Here is the piece that the fingernail pushes in a miniature slide switch. Heights are from the floor, lengths from the case's centre.

- Case: 7.8 x 3.6 mm inside. Its top spans heights 2.8 to 3.2, with a 4.0 x 2.2 mm slot that stops the knob 1.0 mm either way. The knob must stand 3.5 mm or more above it.
- Blades: 0.3 mm thick, 1.0 high, on the centreline, out to 2.7 mm each way.
- Loose clip to carry along them: 2.4 long, 0.86 wide, 1.89 high. Push it by its back and lower lips; it drags 0.26 N.
- U spring, 1.9 high, round the piece: back 3.75 mm from centre, arms 1.3 mm off the centreline. Opposite its back, at 1.8 mm, two noses of 0.75 mm radius pinch inwards, 0.85 mm off the centreline at both stops (0.75 N) and 0.4 mm wider at mid-travel (1.2 N).

Push: 1 to 3 N, greased. Side load: 5 N, 3.4 mm above the case. 5 million a year.

Everything here opens upwards or downwards, so a plain two-part mould makes it, in PA6, which fills thin walls.

The knob is 2.0 mm square with 0.5° of draft, 4.0 mm above the case, with a nail groove across its tip. At its root 5 N gives 5 x 3.9 / (2³ / 6) = 15 MPa. A 5.5 x 3.4 x 0.6 mm cover guides it; at each stop 0.15 mm remains to the end wall, so the slot stops the knob first.

The 2.0 mm deep body has cams at both ends, so it fits either way round. Their crests lie 1.8 mm from its centre, under the noses at mid-travel, with slopes of 23° and then 30°. With 1.1 N a nose on the 23° slope, greased, cams and clip need 2 x 1.1 x tan 28° + 0.26 = 1.4 N. Friction from tilting adds to that, for an estimated 1.8 N.

The clip's pocket is 2.55 x 1.0 mm, and a 0.5 mm channel passes the blades. Beside the pocket the wall thins to 0.33 mm at four short waists; a belly thickens it between them.

CAD program (FreeCAD, mm):

```python
"""Slider; its origin is on top of the cover, 2.7 mm above the case's floor, with x along the travel and z up the knob."""

from math import radians, sin, tan
import FreeCAD as App
import Part
from FreeCAD import Vector

PITCH = 2.0
LEG_SPAN = 8.2
STROKE = PITCH
PLAY = 0.1  # a side, round the slider
FIT = 0.15  # in all, where a moulding takes or passes a metal piece
CORNER_R = 0.2
SHEET = 0.4
LENGTH = LEG_SPAN + SHEET
WIDTH = 4.4
INNER_L = LENGTH - 2 * SHEET
INNER_W = WIDTH - 2 * SHEET
NOTCH_DEPTH = 3.2
LEAD_IN = 0.15  # chamfer by which the slider enters the case and clears its folds
PIN_T = 0.3
BLADE_W = 1.4
BLADE_H = 1.0
RAMP_L = 0.25  # coined lead-in for the clip on the blade's sides and top
KNOB = 2.0
KNOB_PROUD = 4.0
KNOB_R = 0.15
DRAFT = 0.5
GROOVE_W = 1.2
GROOVE_DEPTH = 0.6
GROOVE_R = 0.25
BEVEL_W = 0.2
BEVEL_H = 0.3
RIDGE_R = 0.15
COVER_DEPTH = SHEET + PLAY
COVER_L = INNER_L - STROKE - 2 * FIT
COVER_W = INNER_W - 2 * PLAY
COVER_T = 0.6
GATE_CORNER = 0.8  # cut off the cover as room for the gate's stub
BODY_H = NOTCH_DEPTH - PLAY - COVER_DEPTH - COVER_T
POCKET_W = 1.0
CHANNEL_W = PIN_T + 2 * PLAY
CHANNEL_H = BLADE_H + FIT
CREST_X = 1.8
CREST_R = 0.2
CAM_TOP = (0.3, 23)  # run and slope beside the crest, where the spring is strongest
CAM_FOOT = (0.55, 30)  # run and slope from there on
CAM_BLEND = 3.5
WAIST_W = 1.65
WAIST_L = 0.35
BELLY_W = 2.3  # thickens the pocket's walls between the waists
FOOT_X = CAM_TOP[0] + CAM_FOOT[0]
KNEE_Y = WAIST_W / 2 + CAM_FOOT[0] * tan(radians(CAM_FOOT[1]))
CREST_Y = KNEE_Y + CAM_TOP[0] * tan(radians(CAM_TOP[1]))
FINGER_W = PITCH - BLADE_W + 2 * RAMP_L  # spans from one blade's flat to the next, so it has no step to climb
SLIT_W = 0.2  # parts each jaw into a finger for each blade
CLIP_L = 2 * FINGER_W + SLIT_W  # shorter than the gap between the outer blades, so it breaks before it makes


def symmetric(half):
    """A whole outline from the corners (x, y, radius) of its right half."""
    return half + [(-x, y, r) for x, y, r in reversed(half) if x]


def profile(corners):
    """A face through the corners (x, y, radius)."""
    points = [Vector(x, y, 0) for x, y, _ in corners]
    bends = []
    for i, point in enumerate(points):
        radius = corners[i][2]
        if not radius:
            bends.append((point, None, point))
            continue
        back = (points[i - 1] - point).normalize()
        ahead = (points[(i + 1) % len(points)] - point).normalize()
        half_angle = back.getAngle(ahead) / 2
        reach = radius / tan(half_angle)
        middle = point + (back + ahead).normalize() * (radius / sin(half_angle) - radius)
        bends.append((point + back * reach, middle, point + ahead * reach))
    edges = []
    for i, (start, middle, end) in enumerate(bends):
        edges.append(Part.LineSegment(bends[i - 1][2], start).toShape())
        if middle is not None:
            edges.append(Part.Arc(start, middle, end).toShape())
    return Part.Face(Part.Wire(edges))


def cam_outline():
    """The slider's body, seen along the knob."""
    quarter = [(0, BELLY_W / 2, CORNER_R), (CREST_X - FOOT_X - WAIST_L, WAIST_W / 2, 0), (CREST_X - FOOT_X, WAIST_W / 2, 0),
               (CREST_X - CAM_TOP[0], KNEE_Y, CAM_BLEND), (CREST_X, CREST_Y, CREST_R),
               (CREST_X + CAM_TOP[0], KNEE_Y, CAM_BLEND), (CREST_X + FOOT_X, WAIST_W / 2, 0)]
    return symmetric([(x, -y, r) for x, y, r in quarter] + quarter[::-1])


tip = COVER_DEPTH + KNOB_PROUD
underside = -COVER_T - BODY_H

cover = profile([(-COVER_L / 2, -COVER_W / 2, 0), (COVER_L / 2, -COVER_W / 2, 0),
                 (COVER_L / 2, COVER_W / 2 - GATE_CORNER, 0), (COVER_L / 2 - GATE_CORNER, COVER_W / 2, 0),
                 (-COVER_L / 2, COVER_W / 2, 0)])
cover.translate(Vector(0, 0, -COVER_T))
cover = cover.extrude(Vector(0, 0, COVER_T))
cover = cover.makeChamfer(LEAD_IN, [e for e in cover.Edges if e.CenterOfMass.z > -1e-4])

foot = KNOB / 2
top = foot - tip * tan(radians(DRAFT))
knob = Part.makeWedge(-foot, 0, -foot, -top, -top, foot, tip, foot, top, top)
knob.rotate(Vector(0, 0, 0), Vector(1, 0, 0), 90)
knob = knob.makeFillet(KNOB_R, [e for e in knob.Edges if e.BoundBox.ZLength > tip / 2])

# fingernail groove between two bevelled ridges
groove = profile(symmetric([(0, tip - GROOVE_DEPTH, GROOVE_R), (GROOVE_W / 2, tip, RIDGE_R),
                            (KNOB / 2 - BEVEL_W, tip, RIDGE_R), (KNOB / 2, tip - BEVEL_H, 0),
                            (KNOB / 2, tip + KNOB, 0)]))
groove.rotate(Vector(0, 0, 0), Vector(1, 0, 0), 90)
groove.translate(Vector(0, -KNOB, 0))
groove = groove.extrude(Vector(0, 2 * KNOB, 0))

# body with its cams; the pocket's ends drive the clip by its back and its lips
pocket = Part.makeBox(CLIP_L + FIT, POCKET_W, BODY_H, Vector(-(CLIP_L + FIT) / 2, -POCKET_W / 2, underside))
body = profile(cam_outline())
body.translate(Vector(0, 0, underside))
body = body.extrude(Vector(0, 0, BODY_H)).cut(pocket)

# the blades pass along this channel
channel = Part.makeBox(COVER_L, CHANNEL_W, CHANNEL_H, Vector(-COVER_L / 2, -CHANNEL_W / 2, underside))

result = cover.fuse(knob.cut(groove)).fuse(body.cut(channel)).removeSplitter()
Part.show(result)
```
